Closing the inner side of a motor wheel and carrying one of its two bearings is this part's job. It turns with the hub, and the joint with the hub is zero. The hub offers a 116 mm bore, an outside of 131 mm under the tyre, and six M4 threads on a 123 mm circle. The bearing is a 6903 (30 by 7 mm) on a fixed axle, and its face toward the motor must lie 3 mm inside the joint. The solder tails of a fixed sensor board, between radii of 25 and 51.5 mm, come to 3.5 mm inside the joint. On the outer side, nothing may stand out more than 6 mm, as the vehicle's body is there. The bearing takes 230 N, double on bumps, outdoors. Rotor and stator have 0.6 mm of air between them. Quantity: 200 a year.

With 0.6 mm of air in the motor, the bearing must be true to the hub. I turn the bearing seat and a 115.9 mm spigot in one chucking, from 6061-T6, and the spigot centres the cover in the hub's bore.

The rim is 4 mm thick and takes six countersunk M4 screws, whose heads stay out of the way of the body. It is 135 mm across, 2 mm beyond the tyre's seat all round, so it also stops the tyre from walking off.

The bearing needs 7 mm of depth. The middle therefore swells to 5.5 mm outside the joint, within the 6 mm allowed, and a lip 1.5 mm thick holds the outer ring.

The solder tails would pass only 0.5 mm from a flat inner face. A ring-shaped recess, 3 mm deep between radii of 19 and 54 mm, makes that 3.5 mm and still leaves at least 4 mm of metal.

The model, in FreeCAD:

```python
"""Motor cover. The joint with the hub lies at z = 240, and z rises toward the motor."""

import math
import FreeCAD as App
import Part
from FreeCAD import Vector

RIM_FLANGE_R = 67.5
RIM_FROM = 240
HUB_BORE_R = 58
HUB_RELIEF_R = 55
COVER_OUT_Z, COVER_RIM_Z, COVER_IN_Z, COVER_BOLT_R, COVER_BOLTS = 234.5, 236, 243, 61.5, 6
COVER_RECESS = (19, 54, 3)  # radii and depth of the room for the Hall board's solder tails
INNER_BEARING = (17, 30, 7)
BEARING_GRIP = 0.02
CLEAR = {3: 3.4, 4: 4.5, 5: 5.5, 6: 6.6, 8: 9}


def sin(degrees):
    return math.sin(math.radians(degrees))


def cos(degrees):
    return math.cos(math.radians(degrees))


def polar(radius, degrees):
    return radius * cos(degrees), radius * sin(degrees)


def lathe(points):
    """The half section of a round piece about z, from (radius, z) points."""
    corners = [Vector(r, 0, z) for r, z in points]
    return Part.Face(Part.makePolygon([*corners, corners[0]]))


def tube(outside, bore, length, start=0):
    base = Vector(0, 0, start)
    return Part.makeCylinder(outside / 2, length, base).cut(Part.makeCylinder(bore / 2, length, base))


def cover_bolts():
    return [polar(COVER_BOLT_R, 360 * k / COVER_BOLTS) for k in range(COVER_BOLTS)]


def cover_back():
    return [(22, COVER_OUT_Z), (HUB_RELIEF_R, COVER_RIM_Z), (RIM_FLANGE_R - 0.5, COVER_RIM_Z), (RIM_FLANGE_R, COVER_RIM_Z + 0.5)]


def cover_spigot():
    r = HUB_BORE_R - 0.05
    return [(r - 0.5, COVER_IN_Z), (r, COVER_IN_Z - 0.5), (r, RIM_FROM), (RIM_FLANGE_R, RIM_FROM)]


def cover_inside():
    seat, floor = (INNER_BEARING[1] - BEARING_GRIP) / 2, COVER_IN_Z - INNER_BEARING[2]
    return [(seat + 0.5, COVER_IN_Z), (seat, COVER_IN_Z - 0.5), (seat, floor), (INNER_BEARING[1] / 2 - 3, floor), (INNER_BEARING[1] / 2 - 3, COVER_OUT_Z)]


profile = lathe([*cover_back(), *cover_spigot()[::-1], *cover_inside()])
cover = profile.revolve(Vector(0, 0, 0), Vector(0, 0, 1), 360)
cover = cover.cut(tube(2 * COVER_RECESS[1], 2 * COVER_RECESS[0], COVER_RECESS[2], COVER_IN_Z - COVER_RECESS[2]))
hole_r, sink_r = CLEAR[4] / 2, 4.5
for x, y in cover_bolts():
    base = Vector(x, y, COVER_RIM_Z)
    cover = cover.cut(Part.makeCylinder(hole_r, RIM_FROM - COVER_RIM_Z, base))
    cover = cover.cut(Part.makeCone(sink_r, hole_r, sink_r - hole_r, base))  # 90 degree countersink

result = cover
Part.show(result)
```
